A walking toy's leg, carried by a crank and steered by a rocking link.

- Datum: the crank pin's axis at the crank disc's face. Heights run outward.
- Crank pin: plain, tapering from 4.0 to 3.8 mm between 0.4 and 13.5 mm height. It circles at 5.5 mm radius.
- Knee pin: parallel, 22 mm ahead and 14 mm up. Its collar ends at 18.8 mm height. A 3.8 mm journal follows, then barbs from 24.2 to 25.3 mm, 4.7 mm across.
- The rocking link fills heights 13.4 to 18.4 mm round the knee pin. Another lever near it reaches 9.6 mm.
- The crank's axis rides about 25 mm above the floor.
- Load on the foot: 7.5 N, up to 15 N on uneven ground.
- Spare 4 mm pin holes are wanted.
- 200,000 a year.

At the bottom of the crank's turn the pin is about 20 mm above the floor, so the foot's end lies 20.3 mm below the pin.

The main plate is 5 mm thick and starts 11.4 mm out, clear of the inner lever. The knee is further out still, so the short arm steps outward by 7.6 mm and passes over the rocking link. Its hole is 5 mm long, and a 5.1 mm counterbore hides the barbs.

The foot stands outside the crank pin's support and wants to tip the leg. A boss therefore reaches back to the disc and makes the bearing 12.5 mm long. With 0.2 mm of play the leg tilts 0.2 / 12.5, or 0.9 degrees. A 5 mm bearing would allow 2.3. The bore tapers with the pin, so a long core pin draws freely.

It is moulded in ABS and cored from the inner side to a 1.4 mm floor, with a ring round each hole. Three spare holes and a stepped stub serve other builds. The parting line follows the step.

The part in build123d (millimetres):

```python
"""Rear leg left.

The origin is on the crank pin's axis at the main plate's inner face, 11.4 mm out from the crank disc's face.
z runs outward, y up and -x ahead.
"""

import functools
import math
from build123d import *

def rect(x0, y0, x1, y1):
    return [(x0, y0), (x1, y0), (x1, y1), (x0, y1)]


LINK = 5
LINK_R = 3.5
END_R = 3.3
HOLE, WIDE_HOLE = 4, 4.5
WALL, FLOOR, RING_R, WEB_R = 1.2, 1.4, 3.1, 2.3
DRAFT, CORE_DRAFT, PIN_DRAFT, BLEND, EDGE, LEAD_IN = 1, 0.6, 0.5, 0.6, 0.35, 0.3
PLAY = 0.2
COLLAR = 0.4
GAP = COLLAR + PLAY
LEG_BEARING = 12.5
HEAD_ROOM = 5.1
SMALLEST_POCKET = 26  # mm3
BEYOND = 60  # past any piece, for cuts that go right through
DISC_OUT = 19.6
KNEE_IN = 33
LEG_IN = 31
LEG_OUT = 45
LEG_CORNER, LEG_END, LEG_HOLES, LEG_BOSS_R = (0, 14), (-22, 14), [(0, -8.5), (0, -17)], 3.6
LEG_BACK = [(*LEG_HOLES[1], END_R), (END_R, -8), (8, -1.5), (8.2, 8), (*LEG_CORNER, 3.4)]
LEG_FRONT = [(-3.7, 10.6), (-3.7, -2)]
LEG, LEG_POCKET = [*LEG_BACK, (-9, 17.4), (-9, 10.6), *LEG_FRONT], [*LEG_BACK, (-5.5, 17.4), *LEG_FRONT]
LEG_ARM = [(*LEG_END, 3.8), (-3, 10.4), (-3, 17.6)]
JOG_IN, JOG_OUT = KNEE_IN + LINK + GAP - LEG_IN, LEG_OUT - LEG_IN
JOG_UNDER, JOG_OVER = [(-16.5, JOG_IN), (-11, 0)], [(-6, 4.5), (-12.5, JOG_OUT)]
JOG_POCKET = rect(-18.4, 11.8, -6.8, 16.2)
JOG_WALL = 1.7
LEG_STUB, LEG_STUB_STEPS = (4.6, 3), [(4.2, 7.5), (3.2, 11.5)]


def polar(a, r, angle):
    return a[0] + r * math.cos(math.radians(angle)), a[1] + r * math.sin(math.radians(angle))


def heading(a, b):
    return math.degrees(math.atan2(b[1] - a[1], b[0] - a[0]))


def laid(corners, at, angle=0):
    """Corners turned about their origin and moved to a spot."""
    return [polar(at, math.hypot(*corner), heading((0, 0), corner) + angle) for corner in corners]


def lean(height, draft=DRAFT):
    return abs(height) * math.tan(math.radians(draft))


ORIGIN = (0, 0)
LEG_RINGS = [LEG_CORNER, ORIGIN, *LEG_HOLES]


def outline(corners, z=0, inset=0):
    """The face inside an outline; plain corners are blended."""
    spots = [(Vector(c[0], c[1], z), c[2] if len(c) > 2 else 0) for c in corners]
    normals, arcs, edges = [], [], []
    for (a, ra), (b, rb) in zip(spots, spots[1:] + spots[:1]):
        along, sine = (b - a).normalized(), (ra - rb) / (b - a).length
        normals.append(along * sine + Vector(along.Y, -along.X) * math.sqrt(1 - sine**2))
    for (centre, r), before, after in zip(spots, normals[-1:] + normals, normals):
        turn = math.degrees(math.atan2(before.cross(after).Z, before.dot(after)))
        hand, r = math.copysign(1, r or turn), r - inset
        turn = hand * (hand * turn % 360)
        if r * hand < BLEND:
            centre, r = centre + (before + after) * ((r - hand * BLEND) / (1 + before.dot(after))), hand * BLEND
        arcs.append([centre + normal * r for normal in (before, before.rotate(Axis.Z, turn / 2), after)])
    for arc, following in zip(arcs, arcs[1:] + arcs[:1]):
        edges += [Edge.make_three_point_arc(*arc), Edge.make_line(arc[2], following[0])]
    return Face(Wire(edges))


def polygon(corners, z=0):
    return Face(Wire.make_polygon([(x, y, z) for x, y in corners]))


def slab(corners, z0, z1, inset=0, mode=Mode.ADD, draft=DRAFT, blended=False):
    """An outline extruded from z0 to z1, drafted so that it narrows toward z1."""
    solid = extrude(outline(corners, z0, inset), abs(z1 - z0), taper=draft, mode=Mode.PRIVATE).solid()
    if blended:
        solid = solid.fillet(EDGE, solid.faces().sort_by(Axis.Z)[-1].edges())
    if z1 < z0:
        solid = solid.mirror(Plane.XY.offset(z0))
    return solid if mode == Mode.PRIVATE else add(solid, mode=mode)


def trim(side_view, mode=Mode.INTERSECT):
    """Trims the piece to a face that is drawn in (x, z)."""
    extrude(Plane.XZ * side_view, BEYOND, both=True, mode=mode)


def spun(profile, at=ORIGIN):
    """A half section (r, z) revolved about an upright axis at a spot, or about a plane's normal."""
    plane = at if isinstance(at, Plane) else Plane((at[0], at[1], 0))
    return plane * Solid.revolve(Plane.XZ * polygon(profile), 360, Axis.Z)


def cone(r, z0, z1, draft=DRAFT):
    return [(0, z0), (r, z0), (r - lean(z1 - z0, draft), z1), (0, z1)]


def bosses(spots, r, z0, z1, mode=Mode.ADD, draft=DRAFT):
    add([spun(cone(r, z0, z1, draft), at) for at in spots], mode=mode)


def pegs(spots, d, z0, z1, draft=0):
    """Pegs with a lead-in at z1, which is smaller on thin ones."""
    r, back = d / 2 - lean(z1 - z0, draft), math.copysign(LEAD_IN, z1 - z0)
    add([spun([(0, z0), (d / 2, z0), (r, z1 - back), (r - min(LEAD_IN, r / 5), z1), (0, z1)], at) for at in spots])


def pin_holes(spots, z0, z1, d=HOLE, blind=False, draft=0):
    """Holes from z0 to z1, with a lead-in at each open end."""
    r, far, step = d / 2, d / 2 - lean(z1 - z0, draft), math.copysign(LEAD_IN, z1 - z0)
    end = [(far, z1), (0, z1)] if blind else [(far, z1 - step), (far + LEAD_IN, z1), (0, z1)]
    add([spun([(0, z0), (r + LEAD_IN, z0), (r, z0 + step), *end], at) for at in spots], mode=Mode.SUBTRACT)


def long_bearings(spots, z0, z1):
    """Bores that their core pins taper down to a pin hole's size at z1, where they end in a square edge."""
    pin_holes(spots, z0, z1, HOLE + 2 * lean(z1 - z0, PIN_DRAFT), blind=True, draft=PIN_DRAFT)


def pocket(corners, z0, z1, rings=(), inset=0, ring=RING_R):
    """Cores a piece out from its face z0 to z1, leaving a ring round each hole and a web between rings that nearly touch."""
    over = math.copysign(PLAY, z1 - z0)
    close = [(a, b) for k, a in enumerate(rings) for b in rings[:k] if math.dist(a, b) < 2 * ring + WALL]
    with BuildPart() as room:
        slab(corners, z0 - over, z1, inset)
        for at in rings:
            bosses([at], ring + lean(z1 - z0), z1 + over, z0 - 2 * over, Mode.SUBTRACT)
        for a, b in close:
            slab([(*a, WEB_R), (*b, WEB_R)], z1 + over, z0 - 2 * over, mode=Mode.SUBTRACT)
    rooms = [solid for solid in room.solids() if solid.volume > SMALLEST_POCKET or not rings]
    if rooms:
        add(rooms, mode=Mode.SUBTRACT)


def bent_leg(jog_pocket):
    """The L with its jogged short arm and the boss that reaches in to the crank."""
    boss = DISC_OUT + GAP - LEG_IN
    with BuildPart() as arm:
        slab(LEG_ARM, 0, JOG_OUT + 1)
        trim(polygon([(-BEYOND, JOG_IN), *JOG_UNDER, (-LINK_R, 0), (-LINK_R, JOG_OVER[0][1]), *JOG_OVER, (-BEYOND, JOG_OUT)]))
    with BuildPart() as room:
        slab(jog_pocket, -1, JOG_OUT - FLOOR)
        trim(polygon([(-BEYOND, -1), (-LINK_R, -1), *laid(JOG_OVER, (-JOG_WALL, 0)), (-BEYOND, JOG_OUT)]))
    with BuildPart() as leg:
        slab(LEG, 0, LINK)
        add(arm.part)
        add(room.part, mode=Mode.SUBTRACT)
        bosses([ORIGIN], LEG_BOSS_R, 0, boss, draft=CORE_DRAFT)
        bosses([LEG_END], HEAD_ROOM / 2, JOG_OUT, JOG_IN + LINK, Mode.SUBTRACT)
        pin_holes([LEG_END], JOG_IN, JOG_IN + LINK, blind=True)
        bosses([ORIGIN], WIDE_HOLE / 2, LINK, boss + LEG_BEARING, Mode.SUBTRACT, CORE_DRAFT)
        long_bearings([ORIGIN], boss, boss + LEG_BEARING)
        pin_holes([LEG_CORNER, *LEG_HOLES], 0, LINK)
    return leg.part


@functools.cache
def make_rear_leg_left():
    (foot, step), (peg, end) = LEG_STUB_STEPS
    with BuildPart() as leg:
        add(bent_leg(JOG_POCKET))
        pocket(LEG_POCKET, 0, LINK - FLOOR, LEG_RINGS, WALL, LEG_BOSS_R + PLAY / 2)
        bosses([LEG_STUB], foot / 2, LINK, step)
        pegs([LEG_STUB], peg, step, end, DRAFT)
    return leg.part


result = make_rear_leg_left()
```
